- Holds the light source, reflector and glass of a crawler's lamp, to IP54.
- Datum: axis of the M5 clamp screw; distances forward along the beam.
- Stalk below: flat round top of 15.5 mm. Two 2.5 mm dowels stand 3.5 out of it at 5.1 from the screw, on one diagonal (45 degrees) for the left lamp and on the other for the right; on both, the front dowel is the one nearer the crawler's middle.
- Each beam must point 3 degrees outward.
- LED: 3 W on a 16 × 1.6 star board, fed by two cores on opposite edges.
- Reflector: 21.8 mm across, 21.4 long. Glass: 26 × 2, between thin gaskets.
- Screwed bezel: 31 × 1 thread, 34 mm outside at its rear, which is at 78.
- A 2.5 mm lead enters from below through an M6 × 0.75 gland at 36.
- Load: 70 N upward at the front, 90 ahead.
- 80 a year.

Nearly everything here is round, and 3 W must leave the LED through its seat. So I turn the body from 6061 bar. A 19 mm neck flares to 34 at the bezel. The star sits at 62 and the glass seat is at 85, which gives the reflector its length.

The tail is milled to a flat eye, 6 mm thick. Lifted at the front, it sees 70 × 90 = 6.3 N m; beside the screw hole that is about 80 MPa. Four dowel holes lie 48 degrees off the beam, not 45. Whichever diagonal the stalk uses, the lamp turns 3 degrees outward, so one body fits both sides.

The neck has an 11 mm bore for the lead. A flat under it leaves 2.5 mm of wall, three turns for the gland. A slot 3.5 deep under the star takes both cores. An M2.5 hole lets air out while the bezel is screwed on, and a screw then shuts it.

The model, in CadQuery:

```python
"""Lamp body. z runs along the beam from the clamp screw, y up."""

from math import cos, radians, sin
import cadquery as cq

SQUEEZED = 0.8
CLEAR = {2: 2.2, 2.5: 2.9, 3: 3.4, 4: 4.5, 5: 5.5, 6: 6.6}
SLIP = 0.03  # holes that slide over dowels are reamed so much over
LAMP_SPLAY = 3
PEG_D = 2.5
PEG_R = 5.1
PEG_ANGLE = 45
NECK_D = 19
NECK_Z = 56
HEAD_D = 34
HEAD_Z = 78
EYE_T = 6
EYE_L = 9
GLASS_Z = 85
MOUTH_D = 22
BEZEL_THREAD = 31
LED_Z = 62
LED_SEAT_D = 17
LED_SLOT_W = 5
LED_SLOT_DEPTH = 3.5
LAMP_GLASS_T = 2
GLASS_SEAT_D = 27
RELIEF = 2
WIRE_BORE_D, WIRE_BORE_Z, VENT_SCREW_Z = 11, 14, 17
LAMP_GLAND_Z = 36
LAMP_GLAND_THREAD = 6
GLAND_FLAT_W, GLAND_FLAT_DEPTH = 12, 1.5
BEZEL_Z = GLASS_Z + 2 * SQUEEZED + LAMP_GLASS_T
MOUTH_Z, LED_SLOT_L = BEZEL_Z - SQUEEZED / 2, LED_SEAT_D - 0.2
SIDES = (-1, 1)


def polar(r, angle):
    return r * cos(radians(angle)), r * sin(radians(angle))


EYE_PEGS = [polar(PEG_R, a + side * (PEG_ANGLE + LAMP_SPLAY)) for a in (90, 270) for side in SIDES]


def lamp_outside():
    t = BEZEL_THREAD / 2
    return [(NECK_D / 2, NECK_Z), (HEAD_D / 2, HEAD_Z - 0.5), (HEAD_D / 2, HEAD_Z), (t - 0.7, HEAD_Z), (t - 0.7, HEAD_Z + RELIEF), (t, HEAD_Z + RELIEF), (t, MOUTH_Z - 0.6), (t - 0.6, MOUTH_Z)]


def lamp_bore():
    g = GLASS_SEAT_D / 2
    return [(g + 0.2, MOUTH_Z), (g, MOUTH_Z - 0.2), (g, GLASS_Z), (MOUTH_D / 2, GLASS_Z), (MOUTH_D / 2, HEAD_Z), (LED_SEAT_D / 2, LED_Z + 2), (LED_SEAT_D / 2, LED_Z), (WIRE_BORE_D / 2, LED_Z)]


body = (
    cq.Workplane("XZ")
    .moveTo(0, -NECK_D / 2)
    .threePointArc(polar(NECK_D / 2, -45), (NECK_D / 2, 0))
    .polyline([*lamp_outside(), *lamp_bore(), (WIRE_BORE_D / 2, WIRE_BORE_Z), (0, WIRE_BORE_Z)], includeCurrent=True)
    .close()
    .revolve(360, (0, 0), (0, 1))
)

eye_sides = (
    cq.Workplane("XY", origin=(0, 0, EYE_L))
    .pushPoints([(0, s * (EYE_T + NECK_D) / 2) for s in SIDES])
    .rect(NECK_D, NECK_D)
    .extrude(-2 * NECK_D)
)
led_slot = cq.Workplane("XY", origin=(0, 0, LED_Z)).slot2D(LED_SLOT_L, LED_SLOT_W).extrude(-LED_SLOT_DEPTH)
body = body.cut(eye_sides).cut(led_slot)

eye = cq.Workplane("XZ", origin=(0, EYE_T / 2, 0))
body = body.cut(eye.circle(CLEAR[5] / 2).extrude(EYE_T))
body = body.cut(eye.pushPoints(EYE_PEGS).circle((PEG_D + SLIP) / 2).extrude(EYE_T))

# lets the air out as the bezel goes on; a screw then shuts it
vent = cq.Workplane("XZ", origin=(0, NECK_D / 2, VENT_SCREW_Z)).circle(2.5 / 2).extrude(NECK_D / 2)
body = body.cut(vent)

gland = cq.Workplane("XZ", origin=(0, GLAND_FLAT_DEPTH - NECK_D / 2, LAMP_GLAND_Z))
body = body.cut(gland.rect(NECK_D, GLAND_FLAT_W).extrude(GLAND_FLAT_DEPTH))
body = body.cut(gland.circle(LAMP_GLAND_THREAD / 2).extrude(-(NECK_D / 2 - GLAND_FLAT_DEPTH)))

result = body
```
